- Sets the distance between a servo motor's rear bearing and the rotor of its position sensor, and passes on the clamping force of the nut behind them.
- Datum: the bearing's rear face. The sensor rotor's face must lie 5 mm behind it.
- Shaft through it: 9.99 mm across; it goes on from the shaft's rear end.
- Bearing's inner ring: 12 mm bore, about 17 mm outside. The piece must touch nothing else of the bearing.
- Sensor rotor: 10 mm bore.
- A fixed wall with a 22 mm hole surrounds it.
- It turns at up to 6,300 rpm, near 120 °C, and must shed no rust or plating into the sensor.
- 3,000 a year.

Length is the one size that matters: an error moves the sensor's rotor out of line with its fixed half. A plain sleeve, turned and parted from bar and then faced to 5 mm, gives two parallel ends.

The outside is 15 mm. That bears on the inner ring beyond its 12 mm bore, stays 1 mm inside the ring's rim and so clears the bearing's seal. To the fixed wall it leaves 3.5 mm all round.

The bore is 10.1 mm, so the sleeve slides over the shaft with 0.11 mm of play and the nut can press it flat against both neighbours. Edges are broken by 0.3 mm, so that no burr holds the faces apart.

I choose stainless steel 303. It cuts freely and needs no coating that could flake.

The part in build123d (millimetres):

```python
"""Resolver spacer."""

from build123d import *

REAR_BEARING, REAR_BEARING_AT = (12, 28, 8), 91
RESOLVER_AT = 104
SPACER_OD, SPACER_ID, SPACER_EDGE = 15, 10.1, 0.3
SPACER_L = RESOLVER_AT - REAR_BEARING_AT - REAR_BEARING[2]


def outline(points, plane=Plane.XY):
    """A closed sketch through (u, v) points; a third number rounds that corner."""
    with BuildSketch(plane) as sketch:
        with BuildLine():
            Polyline(*[p[:2] for p in points], close=True)
        make_face()
        for p in points:
            if len(p) > 2:
                fillet(sketch.vertices().sort_by_distance((*p[:2], 0))[0], p[2])
    return sketch.sketch


def half_section(points):
    """The sketch of a round feature, from (r, z) points."""
    return outline(points, Plane.XZ)


def tube_section(bore, outside, length, edge=0.0):
    a, b = bore / 2, outside / 2
    if not edge:
        return half_section([(a, 0), (b, 0), (b, length), (a, length)])
    return half_section([(a, edge), (a + edge, 0), (b - edge, 0), (b, edge), (b, length - edge), (b - edge, length), (a + edge, length), (a, length - edge)])


with BuildPart() as spacer:
    revolve(tube_section(SPACER_ID, SPACER_OD, SPACER_L, SPACER_EDGE), Axis.Z)

result = spacer.part
```
